A rover's bogie swings on two ball bearings of 8 mm bore, and this pin ties them to the suspension arm. Counted from the outer bearing's face, the stack on the pin is a 6 mm inner ring, an 11 mm spacer, a second 6 mm ring and a 41 mm bush that is fixed in the arm, 64 mm in all; then come a 1.6 mm washer and an M6 lock nut up to 8 mm high. The bearings' inner rings are 11.5 mm across, and nothing may touch the outer ones. The pin must clamp the stack, come out for service and be held from the bearing end while the nut is turned. In a mishap the wheels put 5.2 N·m of bending on it where bearing meets bush. The rover works in dust; the yearly need is 2.

Bending sets the steel and clamping sets the lengths. A shank of 7.98 mm slips into the 8 mm bores, and 5.2 N·m on its 50 mm³ gives 104 MPa, which 420 stainless bears easily. It is turned from bar.

The head is 11 mm across and 3 mm thick, so it presses on the inner ring alone. The shank stops at 63.5 mm, 0.5 mm inside the stack, so that the nut clamps the rings and never bottoms on the shank. A relief of 4.6 mm diameter and 2 mm length lets the M6 thread run out. It lies at the nut's end, away from the bending.

At 74 mm under the head, the pin stands at least 0.4 mm out of the nut, so the locking ring is fully engaged. A slot 1.5 mm wide and deep in the head takes a screwdriver.

The part in FreeCAD (millimetres):

```python
"""Pivot pin."""

import FreeCAD as App
import Part
from FreeCAD import Vector

ROCKER_Y, BOGIE_Y = 80, 120  # middle planes of the links
LEAD = 0.5  # lead-in chamfers
SLIP_TURNED = 0.02
PROFILE = 25
FACE = PROFILE / 2
BLOCK_T = 20
PIVOT_FLANGE = (22, 1.5)
BEARING_OUT = BLOCK_T / 2 + PIVOT_FLANGE[1]
PIN_D, PIN_HEAD_D, PIN_HEAD, PIN_RELIEF_D, PIN_RELIEF, PIN_THREAD = 8 - SLIP_TURNED, 11, 3, 4.6, 2, 6
PIN_SHORT, PIN_END = 0.5, 10  # the shank ends inside what the pin clamps, and the thread beyond it
DRIVER_SLOT_W, DRIVER_SLOT_DEPTH = 1.5, 1.5
BUSH_L = BOGIE_Y - BEARING_OUT - ROCKER_Y + FACE
PIVOT_GRIP = 2 * BEARING_OUT + BUSH_L

grip = PIVOT_GRIP

shank, length = grip - PIN_SHORT, grip + PIN_END
# half section: (radius, z)
profile = [
    (0, PIN_HEAD),
    (0, -length + 2.15),  # centre hole
    (1.25, -length),
    (PIN_THREAD / 2 - LEAD, -length),
    (PIN_THREAD / 2, -length + LEAD),
    (PIN_THREAD / 2, -shank - PIN_RELIEF),
    (PIN_RELIEF_D / 2, -shank - PIN_RELIEF),
    (PIN_RELIEF_D / 2, -shank),
    (PIN_D / 2 - LEAD, -shank),
    (PIN_D / 2, -shank + LEAD),
    (PIN_D / 2, 0),
    (PIN_HEAD_D / 2, 0),
    (PIN_HEAD_D / 2, PIN_HEAD - LEAD),
    (PIN_HEAD_D / 2 - LEAD, PIN_HEAD),
]
points = [Vector(r, 0, z) for r, z in profile]
section = Part.Face(Part.makePolygon(points + points[:1]))
pin = section.revolve(Vector(0, 0, 0), Vector(0, 0, 1), 360)

slot = Part.makeBox(
    2 * PIN_HEAD_D, DRIVER_SLOT_W, 2 * DRIVER_SLOT_DEPTH,
    Vector(-PIN_HEAD_D, -DRIVER_SLOT_W / 2, PIN_HEAD - DRIVER_SLOT_DEPTH),
)
pin = pin.cut(slot)

result = pin
Part.show(result)
```
